At the end of each arm of a 0.82 kg racing quadcopter, something must take the knocks and serve as a landing foot. Take the motor's axis at the arm's underside as datum, x outwards along the arm. The arm is 5 mm thick, and its end has lightly rounded corners at (19.8, ±2.2), (10.5, ±10.3) and (3, ±9.2) mm. The motor stands on top of the arm. Its two outer M3 screws, at (5.7, ±5.7), come from below with heads 5.7 mm across and may pass through this part; the two inner ones may not. The ground is 15 mm below the datum. A hard landing at 10 g can put the whole 80 N on one foot. It lands on grass, gravel and concrete, and 1,600 are needed a year.

Knocks on concrete call for something that gives and comes back, so I choose TPU. With 1,600 a year a two-plate mould is worth having. It parts at the arm's underside, and the walls taper away from there, by 1.5° on the rim.

Above the parting line a rim wraps the arm's tip over its full 5 mm, with 0.15 mm of play and a wall of 1.6 to 1.9 mm at the very end. Below it the body is hollow under the tip. That leaves outer walls of about 1.5 to 3 mm round the hollow, which cool faster than a solid block and can buckle in a crash.

The foot is a blade along the arm, 4.8 mm wide at the top and 3.2 mm at the sole. About 16 mm of it touches the ground, so 80 N presses with 1.5 MPa. Its outer end is rounded up so that it slides over grass.

Two counterbores of 6.2 mm sink the screw heads and leave 2 mm of floor under them. That floor can creep, so these two screws need thread locker; the inner pair clamps the motor directly.

The part in CadQuery (millimetres):

```python
"""Guard."""

import math
import cadquery as cq

ARM_Z = 15
ARM_T = 5
M3_HOLE = 3.2
CORNERS = [(1, -1), (1, 1), (-1, -1), (-1, 1)]  # signs of the motor's four screws, the outer pair first
ARM_W, ROOT_W = 11, 13
ARM_TIP = [(19.8, 2.2, 1.5), (10.5, 10.3, 2), (3, 9.2, 3)]
ARM_SIDE = [*ARM_TIP, (0, 8.3, 3), (-7, 10, 4), (-14, ARM_W / 2, 12), (-48, ARM_W / 2, 50), (-72, ROOT_W / 2, 50)]
MOTOR_PCD = 16  # standard 16 x 16 motor pattern, M3
GUARD_PLAY, GUARD_DRAFT = 0.15, 1.5
GUARD_RIM = [(21.8, 3, 2.5), (11, 12.3, 3.5), (5, 11.4, 0.6)]
GUARD_SOLE = [*GUARD_RIM[:2], (1, 10.8, 1.5)]
GUARD_WAIST, GUARD_WAIST_Z = [(21.6, 2.7, 2.5), (11, 10.8, 3.5), (1.5, 9.6, 1.5)], -5
GUARD_CHIN, GUARD_CHIN_Z = [(20.2, 2.2, 1.5), (11, 4.5, 3.5), (4, 3.6, 1.5)], -10.5
FOOT_SIDE = [(-8.3, 0, 0), (-8, -ARM_Z, 1.5), (13, -ARM_Z, 10), (19.6, -10.5, 3), (20.5, 0, 0)]
FOOT_TOP_W, FOOT_W = 4.8, 3.2
GUARD_FLOOR, GUARD_CBORE = 2, 6.2
GUARD_CORE = [(0, [(18.8, 1.8, 1), (10.6, 9.6, 0.8)]), (-5, [(18.4, 1.6, 1), (10.8, 8.4, 0.8)]),
              (-8.5, [(17.6, 1.2, 0.8), (11.2, 4.2, 0.6)])]  # hollow under the arm's tip


def outline(corners):
    """A closed wire through corners (x, y, radius)."""
    face = cq.Face.makeFromWires(cq.Wire.makePolygon([(x, y, 0) for x, y, _ in corners], close=True))
    for x, y, radius in corners:
        if radius:
            corner = min(face.Vertices(), key=lambda v: math.hypot(v.X - x, v.Y - y))
            face = face.fillet2D(radius, [corner])
    return face.outerWire()


def about_x(half):
    return outline(half + [(x, -y, r) for x, y, r in reversed(half)])


def prism(wires, height, **kwargs):
    return cq.Workplane("XY").newObject(wires).toPending().extrude(height, **kwargs)


def ruled_loft(sections):
    """A ruled solid through sections (z, half outline)."""
    wires = [about_x(half).moved(cq.Location((0, 0, z))) for z, half in sections]
    return cq.Workplane("XY").newObject(wires).toPending().loft(ruled=True)


def four(x, y):
    return [(sx * x, sy * y) for sx, sy in CORNERS]


LUG = MOTOR_PCD / 2 * math.cos(math.radians(45))
MOTOR_SCREWS = four(LUG, LUG)

pocket = about_x(ARM_SIDE[:5]).offset2D(GUARD_PLAY)
rim = prism([about_x(GUARD_RIM)], ARM_T, taper=GUARD_DRAFT).cut(prism(pocket, ARM_T, taper=-GUARD_DRAFT))
body = ruled_loft([(0, GUARD_SOLE), (GUARD_WAIST_Z, GUARD_WAIST), (GUARD_CHIN_Z, GUARD_CHIN)])

foot_section = (
    cq.Workplane("YZ")
    .polyline([(FOOT_TOP_W / 2, 0), (FOOT_W / 2, -ARM_Z), (-FOOT_W / 2, -ARM_Z), (-FOOT_TOP_W / 2, 0)])
    .close()
    .extrude(30, both=True)
)
foot = (
    prism([outline(FOOT_SIDE)], FOOT_TOP_W, both=True)
    .rotate((0, 0, 0), (1, 0, 0), 90)
    .intersect(foot_section)
)

screw_holes = cq.Workplane("XY").pushPoints(MOTOR_SCREWS[:2]).circle(M3_HOLE / 2 + 0.1).extrude(-ARM_T)
counterbores = (
    cq.Workplane(cq.Plane(origin=(0, 0, -GUARD_FLOOR), xDir=(1, 0, 0), normal=(0, 0, -1)))
    .pushPoints(MOTOR_SCREWS[:2])
    .circle(GUARD_CBORE / 2)
    .extrude(-GUARD_CHIN_Z, taper=-GUARD_DRAFT)
)

guard = (
    rim.union(body)
    .union(foot)
    .cut(ruled_loft(GUARD_CORE))
    .cut(screw_holes)
    .cut(counterbores)
)

result = guard
```
